This part closes the front of a small armoured target vehicle and must stop stray 5.56 and 7.62 ball, fired level from 100 m, while it shrugs off stones and rain. Measured from the hull's middle and from the ground, it meets a deck whose underside is at 331 mm and whose front edge lies 440 ahead, and a flat bottom frame whose front edge lies 389 ahead with its underside at 110; two 8 mm side walls, 430 over their outer faces, end against its back. It stays on for the vehicle's life, nothing may hang lower than 100 mm above the ground, and 40 are needed a year.

The deck reaches about 50 mm further forward than the bottom frame, so the front has to step back on its way down. Two flat plates would put a weld right across the face that is shot at. One plate with a single fold avoids that.

It is laser-cut from 8 mm wear steel of 450 HB and folded on the brake. Plate this hard needs an inside radius of at least four thicknesses, so the bend is 32 mm inside and 40 outside.

The upper part stands upright from the deck down to the bend, which starts at 181 mm. From there the chin turns under by 35 degrees and ends at 105 mm, 44 mm further back. Against level fire the chin presents 8 / cos 35 = 9.8 mm, more than the upright part.

The plate is 430 mm wide, so it covers the side walls' front edges. It has no holes.

The model, in CadQuery:

```python
"""Nose plate."""

import math
import cadquery as cq

WALL_T = 8
DECK_T = 4
HULL_W, HULL_L = 430, 880
DECK_Z, BELLY_Z = 335, 105
CHIN_Z, CHIN_ANGLE = 168, 35
ARMOUR_BEND = 4 * WALL_T  # the least that hard plate bears
ROOM_Z = DECK_Z - DECK_T
CHIN_Y = HULL_L / 2 - (CHIN_Z - BELLY_Z) * math.tan(math.radians(CHIN_ANGLE))

lean = math.radians(CHIN_ANGLE)
outer_bend = (HULL_L / 2, CHIN_Z)
inner_bend = (HULL_L / 2 - WALL_T, CHIN_Z + WALL_T * math.tan(lean / 2))

END_PROFILE = [
    (CHIN_Y, BELLY_Z),
    outer_bend,
    (HULL_L / 2, ROOM_Z),
    (HULL_L / 2 - WALL_T, ROOM_Z),
    inner_bend,
    (CHIN_Y - WALL_T * math.cos(lean), BELLY_Z + WALL_T * math.sin(lean)),
]

nose = (
    cq.Workplane("YZ")
    .polyline(END_PROFILE)
    .close()
    .extrude(HULL_W / 2, both=True)
    .edges(cq.selectors.NearestToPointSelector((0, *outer_bend)))
    .fillet(ARMOUR_BEND + WALL_T)
    .edges(cq.selectors.NearestToPointSelector((0, *inner_bend)))
    .fillet(ARMOUR_BEND)
)

result = nose
```
